- Upright plate that carries two hook-on forks and shifts sideways on a truck's tilt frame.
- Datum: bottom edge, middle of the width.
- Forks: ISO 2328 class II, so 407 mm high with 16 mm lips. Each is 100 mm wide and locks with an M8 screw from above. Outside spread adjustable from 250 to 740 mm in six steps.
- On the back: two hanging hooks 120 mm wide at x ±165, from 357 to 391 mm high; two lower hooks, each on two M12 screws at x ±297 and ±333, 38.5 mm high. Forks slide across the front there.
- A 62 mm cylinder lies 1 mm behind the back, x -160 to 20, 198 mm high. Its rod shifts the plate 50 mm each way by a lug welded to the back, x 72 to 102, 179 to 217 mm high.
- Backrest posts stand against both ends, on M12 screws at 258 and 348 mm.
- Load: 1,600 kg, 600 mm from the forks' face; their shanks are 40 mm thick.
- 250 a year.

The load and the forks' own weight make about 10.5 kN m at the front face. Over 394 mm between the lips that is 26.6 kN, or 13.3 kN for each fork.

The frame is one S355 plate, 790 x 407 x 25 mm, laser-cut with its notches. The lips are milled from the solid: 9 mm is taken off the back along a 13 mm strip at both edges, which leaves the standard 16 mm. A fork pulls about 7 mm from the lip's root, so 93 N m bends a strip 100 x 16 mm to 22 MPa.

With the forks widest, each stands 95 mm outside its hanging hook. 13.3 kN x 95 mm on 87 mm of full-thickness plate below the lip gives 139 MPa, against a yield of 345 at this thickness.

Twelve notches, 8.5 mm wide and 6 mm deep, locate the lock screws. The lower hooks' screws are countersunk, so forks slide over them. The ends are tapped M12 for the posts. A window of 240 x 160 mm lies in front of the cylinder.

The model, in CadQuery:

```python
"""Fork frame, in the truck's coordinates: its bottom edge lies at z = 192, its back at y = 1326 and its front at y = 1351."""

import cadquery as cq

EDGE_BREAK = 0.3      # on the cut edges of plates and covers that a hand meets
FORK_FACE_RETRACTED = 1321
REACH_OUT = 70
FORK_FACE = FORK_FACE_RETRACTED + REACH_OUT
FORK_T = 40
FORK_UNDER = 40
FORK_X = 230
FRAME_Y, FRAME_HALF, FRAME_Z, LIP_W, LIP_H = (FORK_FACE - FORK_T - 25, FORK_FACE - FORK_T), 395, (FORK_UNDER + 152, FORK_UNDER + 152 + 407), 16, 13
FORK_PLACES = (75, 125, 175, FORK_X, 275, 320)
NOTCH_W, NOTCH_H = 8.5, 6      # for the fork's lock
TILT_Z = (243, 545)
HOOK_X = 315
HOOK_PITCH = 18
HOOK_SCREW = 12
BACKREST_SCREWS = (450, 540)
PITCH = {3: 0.5, 4: 0.7, 5: 0.8, 6: 1, 8: 1.25, 10: 1.5, 12: 1.75, 16: 2}
CLEARANCE = {3: 3.4, 4: 4.5, 5: 5.5, 6: 6.6, 8: 9, 10: 11, 12: 13.5, 16: 17.5}
SIDES = (-1, 1)


def blind_taps(depth, size, places):
    """Blind threads from the left end face, drilled three pitches deeper."""
    return (
        cq.Workplane("YZ", origin=(-FRAME_HALF, 0, 0))
        .pushPoints(places).circle(size / 2).extrude(depth)
        .pushPoints(places).circle((size - PITCH[size]) / 2).extrude(depth + 3 * PITCH[size])
    )


def hook_screws():
    z = TILT_Z[0] - 0.5 - HOOK_SCREW
    return [(z, s * HOOK_X + u) for s in SIDES for u in (-HOOK_PITCH, HOOK_PITCH)]


def fork_notches():
    """Open fore and aft, so that a fork's hook bears and its lock only locates."""
    return (
        cq.Workplane("XZ", origin=(0, FRAME_Y[1], 0))
        .pushPoints([(s * x, FRAME_Z[1] - NOTCH_H / 2) for s in SIDES for x in FORK_PLACES])
        .rect(NOTCH_W, NOTCH_H)
        .extrude(FRAME_Y[1] - FRAME_Y[0])
    )


def cut_fork_frame():
    """The 16 mm lips of an ISO 2328 class II bar are milled from the solid."""
    back, front = FRAME_Y
    bottom, top = FRAME_Z
    lip = front - LIP_W
    frame = (
        cq.Workplane("YZ")
        .polyline([
            (back, bottom + LIP_H), (lip, bottom + LIP_H), (lip, bottom), (front, bottom),
            (front, top), (lip, top), (lip, top - LIP_H), (back, top - LIP_H),
        ])
        .close()
        .extrude(FRAME_HALF, both=True)
    )
    window = (
        cq.Workplane("XZ", origin=(0, front, 0))
        .center(-70, 390)
        .rect(240, 160)
        .extrude(front - back)
        .edges("|Y").fillet(30)
    )
    frame = frame.cut(fork_notches()).cut(window)

    # the outlines are broken before drilling, so the screw holes stay sharp
    frame = frame.faces("<Y or >Y").edges().chamfer(EDGE_BREAK)

    # seats for ISO 10642 heads
    frame = (
        frame.copyWorkplane(cq.Workplane("ZX", origin=(0, front, 0)))
        .pushPoints(hook_screws())
        .cskHole(CLEARANCE[12], 2 * 1.12 * 12, 90)
    )
    taps = blind_taps(24, 12, [(sum(FRAME_Y) / 2, z) for z in BACKREST_SCREWS])
    return frame.cut(taps).cut(taps.mirror("YZ"))


result = cut_fork_frame()
```
